Hoses and mains cord leave an oven's control bay through a removable rear cover, which lies on flanges of a cabinet 450 mm high. Measured from the cabinet's left wall and underside, these flanges are 15 wide at the left, top and bottom, and a fourth starts at 108 across; the next cover begins at 121.25, and 4.2 mm tapping screws enter at 8 and 115 across, 36, 162, 288 and 414 up. At 40 across, the cover carries a mains gland M20 at 37 up, a breaker with an M12 neck at 87, a gas port and a pump port with M18 necks at 133 and 213, and a buzzer with an M20 nose at 272; on its inner face, at 82 across and 52 up, a welded M4 stud takes its earth wire; the evacuated pump hose, of 25 bore, pulls with 0.101 × 491 = 50 N, and 2,000 covers are needed a year.

Since flanges back it on all four sides, this cover can be a flat sheet with no folds of its own. It measures 118.75 × 446 × 1, which leaves 2 to the cabinet's edges and 0.5 to the next cover. Eight screws along both long sides share the hose's pull of 50 N.

The material is DC01 steel, laser-cut, so that thirteen holes of four sizes need no tools, and then powder-coated. The coat is about 0.08 thick and takes 0.16 off every hole, and the sizes allow for that:

- 20.2 for gland and buzzer and 12.2 for the breaker, which leaves 0.04 over their threads.
- 18.5 for both ports, which leaves them some play to line up with the tubes inside.
- 4.5 for the screws.

The coat also insulates the cover from its flanges, while mains wires lie behind it, so the screws can't be trusted to earth it. The earth stud needs no hole: it is welded on before coating, and its thread and base are masked.

The part in FreeCAD (millimetres):

```python
"""Port panel, as seen from the oven's front: x from the cabinet's left wall, y from the bench, 33 below the cabinet's underside.

The outer face lies on z = 0.
"""

import FreeCAD as App
import Part
from FreeCAD import Vector

HEIGHT = 450
FOOT_H = 33
MID_Z = FOOT_H + HEIGHT / 2
SHEET = 1
CLEAR_4 = 4.5
CLEAR_12 = 12.2
CLEAR_20 = 20.2
COVER_SPLIT = 121
COVER_INSET = 2
REAR_SCREW_EDGE = 8
REAR_SCREW_Z = [MID_Z + k * 126 for k in (-1.5, -0.5, 0.5, 1.5)]
PORT_PANEL_SCREWS = [(x, z) for x in (REAR_SCREW_EDGE, COVER_SPLIT - 6) for z in REAR_SCREW_Z]
VACUUM_Z, VENT_Z = 246, 166
NECK_D = 18
PORT_X = 40
CORD_AT, BREAKER_AT, SOUNDER_AT = (PORT_X, 70), (PORT_X, 120), (PORT_X, 305)  # x, y on the port panel


def hole(at, radius):
    return Part.makeCylinder(radius, SHEET + 2, Vector(at[0], at[1], -1))


def rear_sheet(x0, x1, screws):
    height = HEIGHT - 2 * COVER_INSET
    sheet = Part.makeBox(x1 - x0, height, SHEET, Vector(x0, MID_Z - height / 2, 0))
    return sheet.cut([hole(at, CLEAR_4 / 2) for at in screws])


panel = rear_sheet(COVER_INSET, COVER_SPLIT - 0.25, PORT_PANEL_SCREWS)
ports = [hole((PORT_X, z), NECK_D / 2 + 0.25) for z in (VACUUM_Z, VENT_Z)]
ports += [hole(at, CLEAR_20 / 2) for at in (CORD_AT, SOUNDER_AT)]
ports.append(hole(BREAKER_AT, CLEAR_12 / 2))

result = panel.cut(ports)
Part.show(result)
```
